Our spraying drone stands on two bent aluminium skids, and bare tube would wear through on gravel and slide on a wet trailer floor. Design the foot that goes on each skid at front and rear.

The skid tube is 25 mm in diameter. Its underside must stay at least 10 mm off hard ground. The foot has to go on from the tube's open end and pass bends of 50 mm radius before it reaches its place.

Four feet carry 99 kg, but not equally. The rear feet stand 633 mm behind the front ones, and the loaded drone's centre of mass only about 205 mm behind them, so each front foot stands under about 330 N and each rear one under 160 N. A landing at three times the weight brings a front foot to about 990 N. Ground is stones, mud and stubble; add sun and spray chemicals. We need 8,000 a year.

Passing a 50 mm bend rules out a rigid shoe, unless it is split and screwed. A plain rubber sleeve stretches round the bend and needs no fasteners, only glue at its place. EPDM suits sun and weather.

The sleeve is 60 mm long with a 25 mm bore. Its body is 4.5 mm thick, thin enough to flex on the way. Four ribs go round it and bring the diameter to 54 mm, so the tube's underside stands 14.5 mm off the ground while the pad is unloaded.

Load squashes it. In EPDM of 70 Shore A, at about 5.5 MPa, with some 10.6 mm of width at work under each rib, a squash of s mm takes roughly 4 × 5.5 × 10.6 / 14.5 × 4/3 × s × √(54 s) newtons. A front foot gives 1.6 mm at 330 N, which leaves 12.9 mm, and 3.4 mm at 990 N, which leaves 11.1 mm. A pad of 50 mm diameter, with ribs 8 mm high, would give 3.1 mm of its 12.5 mm in a hard landing and miss the 10 mm by about 0.6 mm.

The ribs are 10 mm high, 11 mm wide at the root and 6 mm at the crown. In a hard landing they can bulge into the gaps between them, which a solid sleeve couldn't, and on soft ground their edges bite. Being round, the pad works in any position on the tube.

The model, in CadQuery:

```python
"""Skid pad. A ribbed rubber sleeve."""

import cadquery as cq

SKID_D = 25
PAD_D = 54  # keeps the tube 10 mm off the ground in a hard landing
PAD_L = 60

ribs = [
    corner
    for z in (-24, -8, 8, 24)
    for corner in (
        (17, z - 5.5),
        (PAD_D / 2 - 1, z - 4.2),
        (PAD_D / 2, z - 3),
        (PAD_D / 2, z + 3),
        (PAD_D / 2 - 1, z + 4.2),
        (17, z + 5.5),
    )
]

result = (
    cq.Workplane("XZ")
    .polyline([(SKID_D / 2, -PAD_L / 2), (17, -PAD_L / 2), *ribs, (17, PAD_L / 2), (SKID_D / 2, PAD_L / 2)])
    .close()
    .revolve(360, (0, 0, 0), (0, 1, 0))
)
```
